- Covers a belt drive on the outside of a robot's forearm fork. Each arm has two cheeks, back to back, with different drives; one part should serve both.
- Lengths run back from the wrist axis, heights from the cheek's outer face, which lies 48 from the forearm's axis.
- Cheek: 106 high, with a round end of radius 53 about the wrist axis. At 243 it meets a flange of radius 75 about the forearm's axis.
- M4 threads at (−45, 0), (0, ±45), (101, ±45), (233, ±45).
- Wrist pulley up to 11 high. Motor pulley up to 12 high and 42 across, at 148.5 on one cheek and 198.7 on the other.
- The forearm turns beside another link: stay within 85 of its axis.
- 400 a year.

One moulding for both cheeks halves the tooling, so the shape is symmetrical above and below the forearm's axis: turned half round, it fits the other side. It must then clear a motor pulley in either place.

The flat outer face stands 16 mm above the cheek. With a 2.5 mm ABS wall, 1.5 mm remains over the highest pulley. From about 167 mm back the face slopes up to a crown of radius 74, just inside the root flange and well within the 85 mm limit. The inner slope runs parallel to the outer one, 2.5 mm from it. If it started 1 mm further forward and rose at 26° instead of 24°, only about 1.35 mm of wall would be left at the top. The least room over the pulleys stays 1.5 mm.

Seven M4 screws sit in pockets that open at the edge, each on a 3 mm floor. Their holes are 5.2 mm, since the part is nearly 300 mm long and its shrinkage varies. The rear end is open and stops 0.5 to 1 mm from the flange. I gate it there, on the edge, where the flange hides the mark.

The model, in CadQuery:

```python
"""Cheek cover. The origin lies on the forearm's axis, 510 behind the wrist axis; x runs to the rear, and the cover stands toward -y on the cheek's outer face, y = -48."""

import math
import cadquery as cq

FOREARM = 510
SHELL = 2.5
SEAM = 0.5
SCALLOP = 6
SCALLOP_FLOOR = 3
COVER_HOLE = 5.2  # for M4, with room for a long moulding's shrinkage
FORK_ROOT = -259
ROOT_FLANGE = 8
CHEEK = 53
CHEEK_OUT = 48
CHEEK_FACE = 64
CHEEK_ROUND = 74
SCOOP_X = -345


def scallop(wall=0):
    """The drafted pocket round a cover's screw; with a wall, what stands round it on the inside."""
    depth, lean = 70, 1.5
    r = SCALLOP + wall + depth * math.tan(math.radians(lean))
    return (
        cq.Workplane(cq.Plane((0, 0, depth), (1, 0, 0), (0, 0, -1)))
        .center(12, 0)
        .slot2D(24 + 2 * r, 2 * r)
        .extrude(depth + (SCALLOP_FLOOR if wall else 0), taper=lean)
        .val()
    )


ROOT_FACE = FORK_ROOT - ROOT_FLANGE
CHEEK_SEAT = -CHEEK_OUT - SCALLOP_FLOOR

# Under each head, z toward the driver, x the way that the scallop opens
rows = [((-FOREARM - 45, CHEEK_SEAT, 0), (-1, 0, 0))]
rows += [((x, CHEEK_SEAT, s * 45), (0, 0, s)) for x in (-FOREARM, -409, -277) for s in (-1, 1)]
spots = [cq.Location(cq.Plane(at, way, (0, -1, 0))) for at, way in rows]


def body(inset):
    rim, face, r = -CHEEK_OUT + (1 if inset else 0), inset - CHEEK_FACE, CHEEK_ROUND - inset
    flat = math.sqrt(r * r - face * face)
    edge = CHEEK - inset

    def side(z):
        return -math.sqrt(r * r - z * z)

    tip = (
        cq.Workplane(cq.Plane((-FOREARM, 0, 0), (0, 0, -1), (1, 0, 0)))
        .moveTo(0, rim)
        .lineTo(edge, rim)
        .lineTo(edge - 0.1, side(edge - 0.1))
        .threePointArc((45, side(45)), (flat, face))
        .lineTo(0, face)
        .close()
        .revolve(180, (0, 0, 0), (0, 1, 0))
    )
    run = (
        cq.Workplane("YZ", origin=(-FOREARM, 0, 0))
        .moveTo(side(edge - 0.1), edge - 0.1)
        .threePointArc((-r, 0), (side(edge - 0.1), 0.1 - edge))
        .lineTo(rim, -edge)
        .lineTo(rim, edge)
        .close()
        .extrude(ROOT_FACE + 5 + FOREARM)
    )
    # The inset moves the scoop's sides parallel, so that the slope keeps its full wall
    across, rise = 58, 90 - CHEEK_FACE
    slope = math.hypot(across, rise)
    foot = SCOOP_X + 60 + inset * slope / rise
    bend = SCOOP_X + 2 + inset * (slope - across) / rise
    scoop = (
        cq.Workplane("XY")
        .polyline([(-600, -90), (foot, -90), (bend, face), (-600, face)])
        .close()
        .extrude(60, both=True)
        .edges(cq.selectors.NearestToPointSelector((bend, face, 0)))
        .fillet(25 + inset)
    )
    return tip.union(run.cut(scoop))


end = (
    cq.Workplane("XY")
    .polyline([(ROOT_FACE - SEAM - 0.6, -80), (-200, -80), (-200, -45), (ROOT_FACE - SEAM, -45)])
    .close()
    .extrude(60, both=True)
)
skin = body(0).cut(end)

room = body(SHELL)
boss = scallop(SHELL - 0.3)
for spot in spots:
    room = room.cut(boss.moved(spot))

shell = skin.cut(room)
pocket = scallop()
post = cq.Workplane("XY", origin=(0, 0, -SCALLOP_FLOOR)).circle(COVER_HOLE / 2).extrude(SCALLOP_FLOOR).val()
for spot in spots:
    shell = shell.cut(pocket.moved(spot)).cut(post.moved(spot))

result = shell
```
